The turret swivels on a robot's base and carries its shoulder. Datum: swivel axis at the turret's underside; x forward, y left, z up.

- Swivel reducer, from below: 160 mm spigot, sixteen M6 on 171. Above it, a 160 mm disc with its top at z 44, four M6 on 140, carries a motor 110 mm square.
- Shoulder axis: crosswise at x 155, z 308. The same reducer, flange 183, seats at y −70 facing right; its motor seats at y −26 facing left, pilot 95, four M8 on 130.
- The lower arm's hub turns at y −88.
- Two 15 mm looms roll at radius 124, up to z 29 with their clamps, then go to the shoulder's right side.
- A stop dog, foot 80 × 20 × 12, sits under the front rim at x 162 to 182 and takes 8.8 kN.
- The lower arm swings from −90° to 155°. Two bumpers on the turret, 30 × 20 × 9 with two M4 each, stop its lug 2° past either end, at radius 123 and y −96, with 12.2 kN.
- Covers close the cable rooms: five M5 from above at z 114, four M5 from the right at y −200.

Each drive peaks at 1,500 N m. Dust, splashes; crane lifting; 1,000 a year.

One casting ties both axes together, so their seats are milled from the same block. A356 keeps it light, and a sand core package forms the wells and cable rooms without dies.

The rim has a radius of 174 mm. Under it, a ring channel from radius 96 to 146 takes the looms, with a way up at the rear into a trough that leads to the right side. The shoulder rises as a barrel of 104 mm radius with a hood wall of 11 mm round the motor. Its reducer flange is sunk 15 mm, so the face at y −85 passes the hub with 3 mm to spare.

At peak torque each M6 carries 1,500 / 0.0855 / 16 = 1.1 kN by friction; its thread goes 15 mm deep, 2.5 diameters, as aluminium needs. The dog's foot lies in a 12 mm pocket, which takes its shear.

Water above the floor of the motor's well, at z 60, drains through a 24 × 12 mm opening to the front window. The 2 mm gap round the motor's foot goes down to the disc at z 44 and would keep water 16 mm deep, over the motor's 12 mm flange. So a 6 mm hole, drilled level from the left at x 22, z 48, drains that gap down to the last 1 mm. It goes through 31 mm of metal, into the room over a grease port; from the front it would be 100 mm long and need a fourth side. Two M12 taps take lifting eyes. Milling needs three sides, with 3 mm of stock.

The model, in CadQuery:

```python
"""Turret. Heights count from the foot of the base, so the brief's datum, the underside, lies at z 142. S is the swivel axis, L the shoulder axis."""

import math
import cadquery as cq

SHOULDER = (155, 450)  # L axis, ahead of the S axis and above the foot
RANGE = {"S": (-170, 170), "L": (-90, 155), "U": (-150, 85), "R": (-180, 180), "B": (-135, 135), "T": (-360, 360)}
STOCK = 3  # left on cast faces that are machined
LEAD_IN = 0.5
NIP = 0.2  # gap between the dog's foot and the inner wall of its seat
STOP_PAD = (30, 20, 9)
STOP_LUG_L = 26
OVERRUN = 2
HOME_MARK = (3, 1.5)  # two such dots line up across each joint at its zero
PITCH = {2.5: 0.45, 3: 0.5, 4: 0.7, 5: 0.8, 6: 1, 8: 1.25, 10: 1.5, 12: 1.75, 16: 2}
WAYS = {"+X": (1, 0, 0), "-X": (-1, 0, 0), "+Y": (0, 1, 0), "-Y": (0, -1, 0), "+Z": (0, 0, 1), "-Z": (0, 0, -1)}
MIDDLE = (0, 0)


class Flat:
    def __init__(self, name, way, level, spot, size):
        self.name, self.way, self.level, self.spot = name, way, level, spot
        self.size = size


class Pocket:
    def __init__(self, name, way, level, spot, size, depth, cored=0, fit=False):
        self.name, self.way, self.level, self.spot = name, way, level, spot
        self.size = size  # a diameter, or length, width and corner radius
        self.depth = depth
        self.cored = cored  # diameter or width that is open before the cut
        self.fit = fit  # an H7 seat with a lead-in


class Holes:
    def __init__(self, name, way, level, spots, d, depth, kind="drill"):
        self.name, self.way, self.level, self.spots = name, way, level, spots
        self.d, self.depth = d, depth
        self.kind = kind  # drill or tap


class Motor:
    def __init__(self, side, pilot, circle):
        self.side, self.pilot, self.circle = side, pilot, circle


class Reducer:
    """A two-stage cycloidal reducer. Heights count from its output face."""

    def __init__(self, flange, case, case_circle, seat_z, motor_z):
        self.flange, self.case, self.case_circle = flange, case, case_circle
        self.seat_z, self.motor_z = seat_z, motor_z


class Clamp:
    def __init__(self, height, span):
        self.height = height  # of the bore over the foot
        self.span = span  # between the two M4 screws


class Stop:
    """A bumper on a crosswise axis. Its face lies on the radius at this angle, and looks toward larger (1) or smaller (-1) angles."""

    def __init__(self, centre, r, y, angle, side):
        self.centre, self.r, self.y, self.angle, self.side = centre, r, y, angle, side

    def spot(self, outward, behind):
        return polar(behind, self.angle - 90 * self.side, polar(self.r + outward, self.angle, self.centre))

    @property
    def lug(self):
        return [(*self.spot(*p), 2) for p in corners(STOP_PAD[0], STOP_LUG_L, (0, STOP_PAD[2] + STOP_LUG_L / 2))]

    @property
    def seat(self):
        return cq.Location(cq.Plane(
            origin=point("+Y", self.y, self.spot(0, STOP_PAD[2])),
            xDir=point("+Y", 0, polar(1, self.angle)),
            normal=point("+Y", 0, polar(self.side, self.angle + 90)),
        ))


def polar(r, angle, centre=MIDDLE):
    return centre[0] + r * math.cos(math.radians(angle)), centre[1] + r * math.sin(math.radians(angle))


def circle(d, count, centre=MIDDLE, first=0):
    return [polar(d / 2, first + 360 * k / count, centre) for k in range(count)]


def corners(length, width, centre=MIDDLE):
    return [(centre[0] + i * length / 2, centre[1] + j * width / 2) for i, j in ((-1, -1), (1, -1), (1, 1), (-1, 1))]


def band(r0, r1, a0, a1, corner):
    """The corners of a part of a ring; each rim is an arc."""
    half = math.radians((a1 - a0) / 2)
    inner, outer = ([(*polar(r, a0), corner), (*polar(r / math.cos(half), (a0 + a1) / 2), r), (*polar(r, a1), corner)] for r in (r0, r1))
    return outer + inner[::-1]


def point(way, level, spot=MIDDLE):
    k = "XYZ".index(way[1])
    return (*spot[:k], level, *spot[k:])


def face(way, level, spot=MIDDLE):
    """The place on a face, with its z out of the metal."""
    return cq.Location(cq.Plane(origin=point(way, level, spot), xDir=WAYS["+Y" if way[1] == "X" else "+X"], normal=WAYS[way]))


def home_mark(way, level, spot):
    return Holes("home mark", way, level, [spot], *HOME_MARK)


PAD_TAPS = Holes("bumper screws", "+Z", 0, circle(18, 2), 4, 10, "tap")
MAIN_MOTOR = Motor(110, 95, 130)  # S and L, 2 kW
MAIN_REDUCER = Reducer(183, 160, 171, 42, 86)  # S and L
CASE_SCREWS = 16
TRUNK_CLAMP = Clamp(11, 27)
ARM_CLAMP = Clamp(24, 29)
S_OUT_Z = 100
LOOP_R, LOOP_CHANNEL, LOOP_CEILING = 124, (96, 146), 171
LOOP_ANGLES = [(208, 224), (145, 160)]  # each loom's clamp in the base and in the turret
TURRET_Z = S_OUT_Z + MAIN_REDUCER.seat_z
S_MOTOR_Z = S_OUT_Z + MAIN_REDUCER.motor_z
RIM_R, DECK_Z, TROUGH_FLOOR, TURRET_SIDE = 174, 256, 188, -200
RIM = [(0, TURRET_Z - STOCK), (RIM_R, TURRET_Z - STOCK), (RIM_R, 158, 5), (160, 166, 4), (156, 182), (0, 182)]
TURRET_PLAN = [(128, 104, 14), (174, 0, 150), (128, -112, 20), (-112, -112, 20), (-178, 0, 120), (-126, 104, 24)]
CABLE_BOX_PLAN = [(140, -86), (126, -166, 20), (104, TURRET_SIDE - STOCK, 8), (-40, TURRET_SIDE - STOCK, 14), (-150, -98, 90), (-176, 0, 90), (-146, 78, 16), (-74, 78), (-74, -86, 20)]  # its rim seats the deck cover all round the trough
CABLE_BOX_Z = 179
TROUGH_PLAN = [(122, -100, 8), (114, -162, 14), (98, -188, 6), (-36, -188, 10), (-138, -90, 70), (-162, 0, 70), (-137, 64, 10), (-84, 64, 10), (-84, -100, 30)]
MOTOR_WELL = [(72, -66, 12), (72, 84, 12), (-72, 84, 12), (-72, -66, 12)]
FRONT_WELL = [(82, -66, 8), (136, -66, 8), (161, 0, 110), (122, 92, 8), (82, 92, 8)]
WELL_FLOOR, WINDOW_Z = 202, 212
WELL_DRAIN, WELL_DRAIN_MID, WELL_DRAIN_X = (24, 12), (30, WELL_FLOOR + 5), (66, 88)  # water above the floor of the motor's well runs into the front well and out of the window
L_OUT_Y, TURRET_FACE, NECK_PLATE_Y, BARREL_R, HOOD_T = -112, -85, -66, 104, 11
L_SEAT_Y, L_MOTOR_Y = L_OUT_Y + MAIN_REDUCER.seat_z, L_OUT_Y + MAIN_REDUCER.motor_z
NECK_PLATE = [(-48, 240), (120, 240), (120, 480), polar(BARREL_R - 1, 156, SHOULDER)]
NECK_ROWS = [(236, 70, 158, -84, 104, 34), (270, 72, 166, -84, 104, 30), (320, 74, 193, -84, 104, 20), (370, 76, 225, -84, 104, 12), (415, 78, 250, -84, 104, 8)]
NECK_SLOPE = [(-44, 560), (110, 240), (200, 240), (200, 560)]  # the far side leans in
MOTOR_PLATE_T = 14
SLEEVE_FOOT = (78, TURRET_SIDE + ARM_CLAMP.height, 236)
DOG_BOSS, DOG_BOSS_TOP = band(LOOP_CHANNEL[1], 184, -19, 19, corner=6), 179
DOG_X = (162, 182)
DOG_FOOT_W = 80
DOG_FOOT_T = 12
L_STOP_R, L_LUG, L_STOP_Y = 123, (78, 115), TURRET_FACE - 11  # the arm's lug spans these angles
L_STOPS = [Stop(SHOULDER, L_STOP_R, L_STOP_Y, L_LUG[0] - RANGE["L"][1] - OVERRUN, 1), Stop(SHOULDER, L_STOP_R, L_STOP_Y, L_LUG[1] - RANGE["L"][0] + OVERRUN, -1)]
S_CASE_TAPS = Holes("swivel reducer screws", "-Z", TURRET_Z, circle(MAIN_REDUCER.case_circle, CASE_SCREWS), 6, 15, "tap")
MOTOR_PLATE_TAPS = Holes("motor plate screws", "-Z", S_MOTOR_Z, circle(140, 4), 6, 10, "tap")
TURRET_CLAMP_TAPS = Holes("clamp screws", "-Z", LOOP_CEILING, [spot for _, angle in LOOP_ANGLES for spot in circle(TRUNK_CLAMP.span, 2, polar(LOOP_R, angle), angle)], 4, 9, "tap")
DOG_SEAT = Pocket("seat of the dog", "-Z", TURRET_Z, (DOG_X[1], 0), (2 * (DOG_X[1] - DOG_X[0] + NIP), DOG_FOOT_W, 5.5), DOG_FOOT_T)
DOG_TAPS = Holes("dog screws", "-Z", TURRET_Z + DOG_FOOT_T, circle(56, 2, (sum(DOG_X) / 2, 0), 90), 8, 17, "tap")
L_CASE_TAPS = Holes("shoulder reducer screws", "-Y", L_SEAT_Y, circle(MAIN_REDUCER.case_circle, CASE_SCREWS, SHOULDER), 6, 15, "tap")
L_MOTOR_TAPS = Holes("shoulder motor screws", "+Y", L_MOTOR_Y, circle(MAIN_MOTOR.circle, 4, SHOULDER, 45), 8, MOTOR_PLATE_T, "tap")
EYE_TAPS = [Holes("lifting eye", "+Z", z, [spot], 12, 22, "tap") for spot, z in (((SHOULDER[0], -40), SHOULDER[1] + BARREL_R + 11), ((-100, 94), DECK_Z + 3))]  # for DIN 580 M12
SIDE_COVER_TAPS = Holes("side cover screws", "-Y", TURRET_SIDE, [(-26, 194), (-26, 247), (33, 194), (92, 194)], 5, 12, "tap")
DECK_TAPS = Holes("deck cover screws", "+Z", DECK_Z, [(124, -132), (-8, -193), (-90, -145.5), (-156, -41.5), (-110, 70)], 5, 10, "tap")
S_GREASE = Holes("swivel grease ports", "+Z", S_MOTOR_Z, [(-22, 64), (22, 64)], 8, MOTOR_PLATE_T, "tap")
L_GREASE = Holes("shoulder grease ports", "+Y", L_MOTOR_Y, circle(136, 2, SHOULDER, 90), 8, MOTOR_PLATE_T, "tap")
FOOT_DRAIN = Holes("motor foot drain", "+Y", TURRET_PLAN[0][1], [(S_GREASE.spots[1][0], S_MOTOR_Z + 4)], 6, 36)  # from the gap round the swivel motor's foot, by way of the room over a grease port; a long drill reaches in over the rim
TURRET_CUTS = [
    Flat("underside", "-Z", TURRET_Z, (4, 0), (2 * RIM_R + 16, 2 * RIM_R + 4)),
    Pocket("swivel reducer seat", "-Z", TURRET_Z, MIDDLE, MAIN_REDUCER.case, S_MOTOR_Z - TURRET_Z, 112, True),
    S_CASE_TAPS, MOTOR_PLATE_TAPS, TURRET_CLAMP_TAPS, DOG_SEAT, DOG_TAPS,
    Pocket("shoulder face", "-Y", TURRET_FACE - STOCK, SHOULDER, 2 * BARREL_R + 4, STOCK, 176),
    Pocket("room for the reducer flange", "-Y", TURRET_FACE, SHOULDER, MAIN_REDUCER.flange + 2, L_SEAT_Y - TURRET_FACE, 150),
    Pocket("shoulder reducer seat", "-Y", L_SEAT_Y, SHOULDER, MAIN_REDUCER.case, L_MOTOR_Y - MOTOR_PLATE_T - L_SEAT_Y, 86, True),
    Pocket("shoulder motor pilot", "-Y", L_MOTOR_Y - MOTOR_PLATE_T, SHOULDER, MAIN_MOTOR.pilot, MOTOR_PLATE_T + STOCK + 1, 86, True),
    Flat("side cover face", "-Y", TURRET_SIDE, (16, 218), (200, 84)), SIDE_COVER_TAPS, L_CASE_TAPS,
    Pocket("shoulder motor seat", "+Y", L_MOTOR_Y + STOCK, SHOULDER, 158, STOCK, 92), L_MOTOR_TAPS, L_GREASE, FOOT_DRAIN]


def outline(sheet, points):
    """Draws a closed wire through (u, v) or (u, v, corner radius) points; a radius shrinks where its sides are short."""
    spots, count = [cq.Vector(*p[:2]) for p in points], len(points)
    sides = [spots[(k + 1) % count] - spots[k] for k in range(count)]
    halves = [math.atan2(sides[k - 1].cross(sides[k]).z, sides[k - 1].dot(sides[k])) / 2 for k in range(count)]
    legs = [abs(math.tan(half)) * p[2] if len(p) > 2 else 0 for p, half in zip(points, halves)]
    room = [min(1, (sides[k].Length - 0.1) / (legs[k] + legs[(k + 1) % count] + 1e-9)) for k in range(count)]
    for k, spot in enumerate(spots):
        leg = legs[k] * min(room[k - 1], room[k])
        start = spot - sides[k - 1].normalized() * leg
        end = spot + sides[k].normalized() * leg
        sheet = sheet.lineTo(start.x, start.y) if k else sheet.moveTo(start.x, start.y)
        if leg:
            middle = spot + ((start + end) * 0.5 - spot) * (1 / (1 + math.cos(halves[k])))
            sheet = sheet.threePointArc((middle.x, middle.y), (end.x, end.y))
    return sheet.close()


def across(axis, level):
    """The workplane at this level whose u and v are the other two coordinates."""
    plane, offset = {"X": ("YZ", level), "Y": ("XZ", -level), "Z": ("XY", level)}[axis]
    return cq.Workplane(plane).workplane(offset=offset)


def slab(shape, axis, start, end, edge=0):
    """Extrudes an outline, or a disc given as (radius, centre), along an axis; "edge" rounds the far end, or (near, far) both."""
    sheet = across(axis, start)
    if isinstance(shape, list):
        flat = outline(sheet, shape)
    else:
        r, centre = shape
        flat = sheet.moveTo(*centre).circle(r)
    body = flat.extrude(start - end if axis == "Y" else end - start)
    for side, r in zip("<>" if end > start else "><", edge if isinstance(edge, tuple) else (0, edge)):
        if r:
            body = body.faces(side + axis).edges().fillet(r)
    return body


def ring(points):
    """Turns an (r, z) outline about the S axis."""
    return outline(cq.Workplane("XZ"), points).revolve(360, (0, 0, 0), (0, 1, 0))


def box(length, width, centre=MIDDLE, r=0):
    return [(*p, r) for p in corners(length, width, centre)]


def flowing(rows, count):
    """Lofts rounded rectangles along z, at even steps on curves that pass through the rows without overshoot."""
    rates = [[(v - u) / (b[0] - a[0]) for u, v in zip(a, b)] for a, b in zip(rows, rows[1:])]
    slopes = [rates[0], *([2 * p * q / (p + q) if p * q > 0 else 0 for p, q in zip(a, b)] for a, b in zip(rates, rates[1:])), rates[-1]]
    sections = []
    for i in range(count):
        z = rows[0][0] + (rows[-1][0] - rows[0][0]) * i / (count - 1)
        k = max(j for j in range(len(rates)) if rows[j][0] <= z)
        h = rows[k + 1][0] - rows[k][0]
        t = (z - rows[k][0]) / h
        _, x0, x1, y0, y1, r = [(1 - t) ** 2 * ((1 + 2 * t) * a + t * h * p) + t * t * ((3 - 2 * t) * b + (t - 1) * h * q) for a, b, p, q in zip(rows[k], rows[k + 1], slopes[k], slopes[k + 1])]
        sections.append(outline(across("Z", z), [(x0, y0, r), (x1, y0, r), (x1, y1, r), (x0, y1, r)]).val())
    return cq.Workplane(obj=cq.Solid.makeLoft(sections))


def core_drill(holes):
    """The drill that goes before a tap."""
    return round(holes.d - PITCH[holes.d] + 0.001, 1)


def core_depth(holes):
    """How deep a tapped hole is drilled."""
    return holes.depth + 3 * PITCH[holes.d]


def cutter(f):
    """The metal that one feature takes away, above its own origin for a flat and below it for a pocket or hole."""
    if isinstance(f, Flat):
        return cq.Workplane().box(*f.size, STOCK + 2, centered=(True, True, False))
    if isinstance(f, Holes):
        room = cq.Workplane().circle(f.d / 2).extrude(-f.depth)
        if f.kind == "tap":
            room = room.union(cq.Workplane().circle(core_drill(f) / 2).extrude(-core_depth(f)))
        return room
    if isinstance(f.size, tuple):
        return outline(cq.Workplane(), box(*f.size[:2], r=f.size[2])).extrude(-f.depth)
    room = cq.Workplane().circle(f.size / 2).extrude(-f.depth)
    if f.fit:
        room = room.union(cq.Workplane(obj=cq.Solid.makeCone(f.size / 2 + LEAD_IN, f.size / 2, LEAD_IN, dir=cq.Vector(0, 0, -1))))
    return room


def machine(piece, features, places=(cq.Location(),)):
    """Cuts faces, pockets and holes in the piece, at each of the places."""
    rooms = []
    for f in features:
        room = cutter(f).val()
        for place in places:
            for spot in f.spots if isinstance(f, Holes) else [f.spot]:
                rooms.append(room.moved(place * face(f.way, f.level, spot)))
    return piece.cut(cq.Workplane().newObject(rooms))


def core_out(piece, features, names):
    """Casts these round pockets, smaller by the machining stock."""
    for f in features:
        if f.name in names:
            out = sum(WAYS[f.way])
            piece = piece.cut(slab((f.size / 2 - STOCK, f.spot), f.way[1], f.level + out * (STOCK + 1), f.level + out * (STOCK - f.depth)))
    return piece


def turret_neck():
    """The hood that rises from the deck and wraps the shoulder motor."""
    neck = (
        flowing(NECK_ROWS, 8)
        .union(slab((BARREL_R, SHOULDER), "Y", TURRET_FACE - STOCK, 100))
        .cut(slab(NECK_SLOPE, "X", 0, 300))
        .cut(flowing([(z - 4, 0, x1 - HOOD_T - 4, NECK_PLATE_Y, 160, 14) for z, _, x1, *_ in NECK_ROWS], 8))
        .union(slab((BARREL_R - 0.5, SHOULDER), "Y", TURRET_FACE, L_MOTOR_Y + STOCK))
        .cut(slab((BARREL_R - HOOD_T, SHOULDER), "Y", 120, L_MOTOR_Y + STOCK, 6))
        .union(slab(NECK_PLATE, "Y", TURRET_FACE + 0.5, NECK_PLATE_Y + 0.5, (5, 5)))
    )
    for stop in L_STOPS:
        neck = neck.union(slab(stop.lug, "Y", NECK_PLATE_Y - 4, stop.y - STOP_PAD[1] / 2))
    return neck


def turret_casting():
    casting = (
        ring(RIM)
        .union(slab(DOG_BOSS, "Z", TURRET_Z - STOCK, DOG_BOSS_TOP, 3))
        .union(slab(TURRET_PLAN, "Z", 160, DECK_Z - 1, 7))
        .union(slab(CABLE_BOX_PLAN, "Z", DECK_Z, CABLE_BOX_Z, 4))
        .union(turret_neck())
    )
    for eye in EYE_TAPS:
        casting = casting.union(slab((15, eye.spots[0]), "Z", eye.level - 34, eye.level, 1))
    casting = (
        casting
        .cut(slab(TROUGH_PLAN, "Z", DECK_Z + 1, TROUGH_FLOOR, 4))
        .cut(slab(MOTOR_WELL, "Z", DECK_Z + 1, WELL_FLOOR, 4))
        .cut(slab(FRONT_WELL, "Z", DECK_Z, WELL_FLOOR - 6, 4))
        .cut(slab(box(MAIN_MOTOR.side + 4, MAIN_MOTOR.side + 4, r=10), "Z", TURRET_Z, DECK_Z))
    )
    for spot in S_GREASE.spots:
        casting = casting.cut(slab(box(18, 22, (spot[0], spot[1] - 2), 8), "Z", TURRET_Z, DECK_Z))
    inner, outer = LOOP_CHANNEL
    casting = (
        casting
        .cut(ring([(inner, TURRET_Z - STOCK), (outer + 1, TURRET_Z - STOCK), (outer, LOOP_CEILING, 3), (inner + 1, LOOP_CEILING, 8)]))
        .cut(slab(band(inner + 2, outer - 2, 170, 213, corner=6), "Z", TURRET_Z, TROUGH_FLOOR + 6))  # harness way
        .cut(slab(box(50, 26, (0, WINDOW_Z), 11), "X", 130, 180))
        .cut(slab(box(*WELL_DRAIN, WELL_DRAIN_MID, 5), "X", *WELL_DRAIN_X))
        .cut(slab([(-16, 204, 8), (99, 204, 8), (99, 262), (54, 262), (54, 240, 4), (-16, 240, 8)], "Y", TURRET_SIDE - 5, TURRET_SIDE + 22))
        .cut(slab((27, SLEEVE_FOOT[:2]), "Z", SLEEVE_FOOT[2] - 14, DECK_Z + 1))
    )
    casting = core_out(casting, TURRET_CUTS, ("swivel reducer seat", "room for the reducer flange", "shoulder reducer seat"))
    return casting.cut(slab((MAIN_MOTOR.pilot / 2 - STOCK, SHOULDER), "Y", L_SEAT_Y, 0))


TURRET_JIG_HOLES = [DECK_TAPS, *EYE_TAPS, home_mark("+Y", RIM_R, (0, TURRET_Z + 5)), home_mark("+X", SHOULDER[0] + BARREL_R, (TURRET_FACE + 6, SHOULDER[1]))]

piece = machine(turret_casting(), TURRET_CUTS + TURRET_JIG_HOLES)
piece = machine(piece, [PAD_TAPS], [stop.seat for stop in L_STOPS])

result = piece
```
